The fixed floor of a robot's four-screw lift holds everything that must mesh or slide. From the lift's axis, x forward, it locates four screw bearing housings (48 mm bodies, 72 mm flanges) at x ±99, y ±99; four guide-post seats (26 mm spigots) at x ±45, y ±146; a centre gear hub (30 mm spigot) on the axis; and, from below, a gear motor with a 40 mm pilot and four M5 on 52 mm at x 120. Housings, post seats and hub have three M5 each, on 60, 41 and 46 mm. A code reader hangs under the middle by M4 at y ±31. The lift's switch bracket stands on top by two M5 at x −166, y 47 and 61. Nylon cable clips are held by M4: on top at x 138, y ±45 and ±135, and underneath at x −40, y −88, at x 50, y 27 and at x −56, y 38. A second gear motor, 62 mm across, moves 60 mm up and down through the base's level at x −140; its cables leave to the right. M6 bolts at x ±100, y ±158 hold the base to two rails. A fence stands at x −193. One screw can press with 2.5 kN. 200 a year.

The gears run at fixed centres and the posts must stand parallel, so all these seats belong in one plate, bored in one set-up. The outline is laser cut from flat 12 mm 6061, which needs no facing.

The plate spans 316 mm between the bolt rows, and each screw stands 59 mm inside its row. With 2.5 kN on one screw, the moment is at most 2,500 × 59 = 148 N m. The right rear screw has the least plate round it, as the corner there is cut back: from the axis to x −133, less the 48 mm bore, it is 85 mm wide and has 2,040 mm³: 72 MPa, low for this alloy.

The rear edge is notched to x −105 for the moving gear motor, which leaves 4 mm beside its case. The right rear corner is cut back to x −133, so that the motor's plugs and cables can rise through the plate's level. The left rear runs on to x −176, 17 mm short of the fence, and carries the lift's switch bracket. Post seats and hub screw into tapped M5 holes; the housings' screws pass through from below.

The part in FreeCAD (millimetres):

```python
"""Lift base."""

import math
import FreeCAD as App
import Part
from FreeCAD import Vector

CLEARANCE = {3: 3.4, 4: 4.5, 5: 5.5, 6: 6.6, 8: 9, 10: 11}  # ISO 273, medium
COUNTERBORE_M5 = (9.5, 5.5)
LEAD_IN = 0.5
RAIL_Y = 158
MODULE = 2
CENTRE_TEETH, SCREW_TEETH, PINION_TEETH, RING_TEETH = 100, 40, 20, 120
GEARHEAD = 62
GEARHEAD_PILOT = 40
GEARHEAD_PCD = 52
SCREW_R = MODULE * (CENTRE_TEETH + SCREW_TEETH) / 2
LIFT_PINION_X = MODULE * (CENTRE_TEETH + PINION_TEETH) / 2
TURN_PINION_X = -MODULE * (RING_TEETH + PINION_TEETH) / 2
LIFT_BASE_T, LIFT_W, LIFT_REAR, LIFT_BASE_FRONT, LIFT_BOLTS = 12, 352, -176, 156, (200, 2 * RAIL_Y)
CABLE_BAY = (-133, -80)  # the lift base's right rear corner is cut back: the turn motor's plug and cable rise through there
HOUSING_D = 48
HOUSING_PCD = 60
POST_PITCH = (90, 292)
POST_SEAT_PCD = 41
POST_PILOT = 26
CENTRE_PILOT = 30
CENTRE_PCD = 46
FLAG_Y = 54
SWITCH_X = -152
BRACKET_SCREWS = [(-14, -7), (-14, 7)]
UNDER_CLIPS = [(12, -45, 75, 70), (12, 62, -20, 210), (5, -66, -36, -10)]  # on the lift base as seen from below
FRONT_CLIPS = [(8, 150, y, 180) for y in (-135, -45, 45, 135)]  # on the lift base, clear of the gears
UNIT_LUG = 6
READER = (50, 50, 46)
UP = Vector(0, 0, 1)
DOWN = Vector(0, 0, -1)


def grid(dx, dy, x=0, y=0):
    return [(x + sx * dx / 2, y + sy * dy / 2) for sx in (-1, 1) for sy in (-1, 1)]


def ring(d, count, start=0, x=0, y=0):
    turns = [math.radians(start + 360 * k / count) for k in range(count)]
    return [(x + d / 2 * math.cos(a), y + d / 2 * math.sin(a)) for a in turns]


def outline(*corners):
    """A polygon; the third number rounds that corner."""
    points = [Vector(x, y, 0) for x, y, radius in corners]
    arcs = []
    for k, (x, y, radius) in enumerate(corners):
        corner = points[k]
        back = (points[k - 1] - corner).normalize()
        ahead = (points[(k + 1) % len(points)] - corner).normalize()
        half = back.getAngle(ahead) / 2
        reach = radius / math.tan(half)
        middle = corner + (back + ahead).normalize() * (radius / math.sin(half) - radius)
        arcs.append((corner + back * reach, middle, corner + ahead * reach))
    edges = []
    for arc, following in zip(arcs, arcs[1:] + arcs[:1]):
        edges.append(Part.Arc(*arc).toShape())
        edges.append(Part.LineSegment(arc[2], following[0]).toShape())
    return Part.Face(Part.Wire(edges))


def holes(points, d, z0, z1):
    return [Part.makeCylinder(d / 2, z1 - z0, Vector(x, y, z0)) for x, y in points]


def countersinks(points, d, z, inward=DOWN, deepest=4.5):
    """90 degree cones, d across at height z."""
    depth = min(d / 2 - 1, deepest)
    return [Part.makeCone(d / 2, d / 2 - depth, depth, Vector(x, y, z), inward) for x, y in points]


def bores(points, d, z0, z1):
    """Fitting bores with a lead-in at z1."""
    return holes(points, d, z0, z1) + countersinks(points, d + 2 * LEAD_IN, z1, deepest=2 * LEAD_IN)


def unit_lugs(size):
    return [(0, -size[1] / 2 - UNIT_LUG), (0, size[1] / 2 + UNIT_LUG)]


def clip_reach(d):
    """From the bundle's axis to the screw of a nylon P-clip."""
    return d / 2 + 8


def clip_holes(clips):
    return [ring(2 * clip_reach(d), 1, turn, x, y)[0] for d, x, y, turn in clips]


CENTRE = [(0, 0)]
SCREW_TURNS = (45, 135, 225, 315)
LIFT_SCREWS = ring(2 * SCREW_R, 4, SCREW_TURNS[0])
POSTS = grid(*POST_PITCH)
HOUSING_SCREWS = [p for turn, at in zip(SCREW_TURNS, LIFT_SCREWS) for p in ring(HOUSING_PCD, 3, turn, *at)]
POST_SEAT_SCREWS = [p for at in POSTS for p in ring(POST_SEAT_PCD, 3, 0, *at)]
SWITCH_BRACKET_SCREWS = [(SWITCH_X + x, FLAG_Y + y) for x, y in BRACKET_SCREWS]


def gearhead_seat(x, t):
    """Pilot bore and four counterbored M5 holes of a 60 mm planetary reducer under a plate."""
    cutters = holes([(x, 0)], GEARHEAD_PILOT, 0, t)
    cutters += countersinks([(x, 0)], GEARHEAD_PILOT + 2 * LEAD_IN, 0, UP)
    cutters += holes(ring(GEARHEAD_PCD, 4, 45, x), CLEARANCE[5], 0, t)
    cutters += holes(ring(GEARHEAD_PCD, 4, 45, x), COUNTERBORE_M5[0], t - COUNTERBORE_M5[1], t)
    return cutters


def make_lift_base():
    y, t, notch, beside = LIFT_W / 2, LIFT_BASE_T, TURN_PINION_X + GEARHEAD / 2 + 4, GEARHEAD / 2 + 4
    left = [(LIFT_BASE_FRONT, y, 40), (LIFT_REAR + 60, y, 20), (LIFT_REAR, FLAG_Y + 30, 20), (LIFT_REAR, beside, 4), (notch, beside, 8)]
    right = [(notch, -beside, 8), (*CABLE_BAY, 20), (CABLE_BAY[0], -y, 20), (LIFT_BASE_FRONT, -y, 40)]
    plate = outline(*left, *right).extrude(Vector(0, 0, t))
    cutters = bores(LIFT_SCREWS, HOUSING_D, 0, t)
    cutters += bores(POSTS, POST_PILOT, 0, t)
    cutters += bores(CENTRE, CENTRE_PILOT, 0, t)
    cutters += gearhead_seat(LIFT_PINION_X, t)
    cutters += holes(HOUSING_SCREWS, CLEARANCE[5], 0, t)
    cutters += holes(POST_SEAT_SCREWS + ring(CENTRE_PCD, 3) + SWITCH_BRACKET_SCREWS, 5, 0, t)
    cutters += holes(unit_lugs(READER) + clip_holes(FRONT_CLIPS), 4, 0, t)
    cutters += holes([(px, -py) for px, py in clip_holes(UNDER_CLIPS)], 4, 0, t)
    cutters += holes(grid(*LIFT_BOLTS), CLEARANCE[6], 0, t)
    return plate.cut(cutters).removeSplitter()


result = make_lift_base()
Part.show(result)
```
